Under the nose of a robot arm a spline nut turns in the open, round a vertical tool shaft. It needs a guard. Origin: the shaft's axis at the arm's flat underside; depths are downward, in mm.

- A fixed bearing ring, 48 across, stands out to 10 deep. The nut, 36 across, turns at up to 400 rpm and ends at 29. A 32 mm rubber buffer on it ends at 33.
- A stop collar on the shaft rises to that buffer; with its screw it sweeps 32.3 across.
- Six M4 screws end flush with the underside, on a 56 mm circle.
- The arm offers two M3 threads, 41 behind the axis and 8 to each side.
- Fingers must not reach the nut from the side.
- White like the arm, 120 a year.

The shape joins a stepped round sleeve to a flat, tapering flange, with three bores inside. At 120 a year that doesn't call for a mould, so it is printed in PA12 and painted.

The sleeve reaches 40 mm down, past the buffer. Its bores follow what is inside:

- 48.6 mm round the fixed ring. This centres the guard, so the two rear screws are enough to hold it.
- 38 mm round the turning nut, 1 mm clear on each side.
- 35.5 mm at the mouth, where the collar enters with 1.6 mm to spare.

The sleeve's wall is thinnest beside the nut, at 2 mm.

The flange is 6 mm thick. Plastic creeps under a screw head, so each M3 screw gets a 6.2 mm hole for a steel sleeve that takes the clamping force. The sleeve needs its flange, 8 mm across and 1 mm thick, to hold the plastic: the screw's 5.5 mm head alone would pass through the hole. An 8.5 mm counterbore leaves 3 mm of plastic and sinks the head but for its last millimetre. Six shallow reliefs, 1.5 mm deep, keep the flange off the M4 screws' ends.

The part in CadQuery (millimetres):

```python
"""Nut cover."""

import cadquery as cq

LINK_2 = 175
NUT_COVER_SCREWS = [(134, -8), (134, 8)]
SLEEVE = (6, 3)
RING_D = 48
RING_PCD = 56
NUT_D = 36
COLLAR_WAY = 35.5


def shifted(points, by):
    return [(x + by[0], y + by[1]) for x, y in points]


def turned(profile):
    """A profile of (diameter, z) revolved about an upright axis."""
    return (
        cq.Workplane("XZ")
        .polyline([(d / 2, z) for d, z in profile])
        .close()
        .revolve(360, (0, 0), (0, 1))
    )


def make_nut_cover():
    tail = NUT_COVER_SCREWS[0][0] - LINK_2
    screws = shifted(NUT_COVER_SCREWS, (-LINK_2, 0))
    plan = (
        cq.Sketch()
        .polygon([(tail - 19, -15), (34, -42), (34, 42), (tail - 19, 15), (tail - 19, -15)])
        .vertices("<X")
        .fillet(15)
        .reset()
        .vertices(">X")
        .fillet(30)
        .reset()
    )
    cup = turned([(0, -40), (40, -40), (42, -39), (42, -25), (46, -24), (48, -20), (60, -6), (0, -6)])
    bore = turned([(0, -40), (COLLAR_WAY, -40), (COLLAR_WAY, -35), (NUT_D + 2, -35), (NUT_D + 2, -12), (RING_D + 0.6, -12), (RING_D + 0.6, 0), (0, 0)])
    head_pockets = (
        cq.Workplane("XY", origin=(0, 0, -SLEEVE[1]))
        .pushPoints(screws)
        .circle((SLEEVE[0] + 2.5) / 2)
        .extrude(SLEEVE[1] - 7)
    )
    return (
        cq.Workplane("XY")
        .placeSketch(plan)
        .extrude(-6, taper=20)
        .union(cup)
        .cut(bore)
        .polarArray(RING_PCD / 2, 0, 360, 6)
        .circle(5 / 2)
        .cutBlind(-1.5)
        .pushPoints(screws)
        .circle((SLEEVE[0] + 0.2) / 2)
        .cutBlind(-6)
        .cut(head_pockets)
    )


result = make_nut_cover()
```
